Six legs hang from this plate of a small indoor walking robot, and the electronics stand on it. One is needed a year. Datum: centre, x along leg 1, legs every 60°.
- Waist horns bear from below at radius 137 mm: pilot 7.8 mm, two M3 threads 17 mm apart across the leg line. Each brings 10.5 N upward and 25 N along the plate.
- Twelve M3 posts: radius 96, 18° either side of each leg.
- Six M3 cover brackets: leg lines, radius 98.4, adjustable ±0.7 radially.
- M3 standoffs: (±34, −47), (±34, −97), and x = 41 and 67 at y = 31.5 and 76.5. Cable clip, M3: (−80.7, 36.2).
- Battery, 115 × 43 mm, central along x, with 10 mm straps at x = ±42.
- A 58 × 76 mm board below, centred at (0, −3), must lift out. Its battery lead rises at y = 56.

Everything here fastens to a flat plate, so I rout it from 3 mm polycarbonate. The disc is 108 mm in radius, with a 24 mm wide arm to each horn. If one arm took a leg's whole upward load, its root would see 10.5 N × 29.7 mm / 36 mm³ = 8.7 MPa, which is low for this plastic.

Each arm has an 8 mm hole for the horn's pilot and two 3.1 mm holes, close on the screws because they pass the waist torque.

The opening is 62 × 106 mm. It gives the board 2 mm on each side and runs on to y = 63 for the battery lead. The 115 mm battery bridges it, with 26 mm of plate under each end. Its straps pass through 14 × 3.4 mm slots beside the pack. The cover brackets get radial slots of 4.8 × 3.4 mm, which give the ±0.7 mm.

CAD program (build123d, mm):

```python
"""Upper deck."""

from math import cos, radians, tan
from build123d import *

LEGS = 6
BODY_R = 137  # centre to waist axis
PLATE_T = 3  # yellow polycarbonate
M3_CLEAR = 3.3
HORN_PITCH = 17
HORN_HOLES = [(HORN_PITCH / 2, 0), (-HORN_PITCH / 2, 0)]
PILOT_HOLE = 8  # takes the horn's pilot and clears its centre screw
HORN_CLEAR = 3.1  # close on the M3 screws
DECK_R = 108
ARM_W = 24
HATCH = (62, 106)  # under the battery: plugs and terminals are reached, and the controller lifts out
HATCH_Y = 10
SPACER_R = 96
SPACER_ANGLE = 18  # each side of a leg
DOME_R = 111
DOME_T = 1.4  # after drawing
DOME_CENTRE = 11  # above its rim
DOME_LIFT = 4  # rim above the deck
DOME_DRAFT = 3
TAB_SET_BACK = 0.12  # a flat tab meets the round wall at its edges
DOME_TAB_HOLE = 12  # from the corner
TAB_SLOT = (4.8, 3.4)  # each tab is set out to the dome as formed
BOARD_PITCH = (68, 50)
CARRIER_ON_DECK = Pos(0, -72)
RADIO_ON_DECK = Pos(54, 54) * Rot(0, 0, 90)
RADIO_PITCH = (45, 26)
BATTERY = (115, 43, 23)  # five sub-C cells side by side
STRAP_X = 42
STRAP_SLOT = (14, 3.4)
TETHER_ANGLE = 150
CLIP_R = 88
CLIP_REACH = 9  # cable to screw


def grid(pitch):
    return [Pos(i * pitch[0] / 2, j * pitch[1] / 2) for i in (1, -1) for j in (1, -1)]


def dome_radius(radius, z):
    """Radius at height z of the skirt that runs tangent from a sphere of this radius."""
    return radius / cos(radians(DOME_DRAFT)) + (DOME_CENTRE - z) * tan(radians(DOME_DRAFT))


SPOKES = [Rot(0, 0, 360 / LEGS * k) for k in range(LEGS)]
DECK_SPACERS = [s * Rot(0, 0, a) * Pos(SPACER_R, 0) for s in SPOKES for a in (SPACER_ANGLE, -SPACER_ANGLE)]
DOME_TABS = [s * Pos(dome_radius(DOME_R - DOME_T, -DOME_LIFT) - TAB_SET_BACK, 0) for s in SPOKES]
TAB_HOLES = [t * Pos(-DOME_TAB_HOLE, 0) for t in DOME_TABS]
CARRIER_HOLES = [CARRIER_ON_DECK * p for p in grid(BOARD_PITCH)]
RADIO_HOLES = [RADIO_ON_DECK * p for p in grid(RADIO_PITCH)]
CLIP_ON_DECK = Rot(0, 0, TETHER_ANGLE) * Pos(CLIP_R, 0) * Rot(0, 0, 90)
CLIP_HOLE = CLIP_ON_DECK * Pos(CLIP_REACH, 0)


def horn_seat():
    """Pilot hole and two screw holes for a round servo horn."""
    with BuildSketch(mode=Mode.PRIVATE) as seat:
        Circle(PILOT_HOLE / 2)
        with Locations(*HORN_HOLES):
            Circle(HORN_CLEAR / 2)
    return seat.sketch


def deck_blank():
    """A disc with six arms, and the spacer holes."""
    with BuildSketch(mode=Mode.PRIVATE) as deck:
        Circle(DECK_R)
        with PolarLocations(BODY_R - ARM_W, LEGS):
            SlotCenterToCenter(2 * ARM_W, ARM_W)
        fillet([v for v in deck.vertices() if abs(Vector(v).length - DECK_R) < 0.01], 3)
        with Locations(*DECK_SPACERS):
            Circle(M3_CLEAR / 2, mode=Mode.SUBTRACT)
    return deck.sketch


blank, seat = deck_blank(), horn_seat()
with BuildPart() as deck:
    with BuildSketch():
        add(blank)
        with PolarLocations(BODY_R, LEGS):
            add(seat, rotation=90, mode=Mode.SUBTRACT)
        with GridLocations(2 * STRAP_X, BATTERY[1] + STRAP_SLOT[1], 2, 2):
            SlotOverall(*STRAP_SLOT, mode=Mode.SUBTRACT)
        with Locations(*TAB_HOLES):
            SlotOverall(*TAB_SLOT, mode=Mode.SUBTRACT)
        with Locations((0, HATCH_Y)):
            RectangleRounded(*HATCH, 4, mode=Mode.SUBTRACT)
    extrude(amount=PLATE_T)
    with Locations(*CARRIER_HOLES, *RADIO_HOLES, CLIP_HOLE):
        Hole(M3_CLEAR / 2)

result = deck.part
```
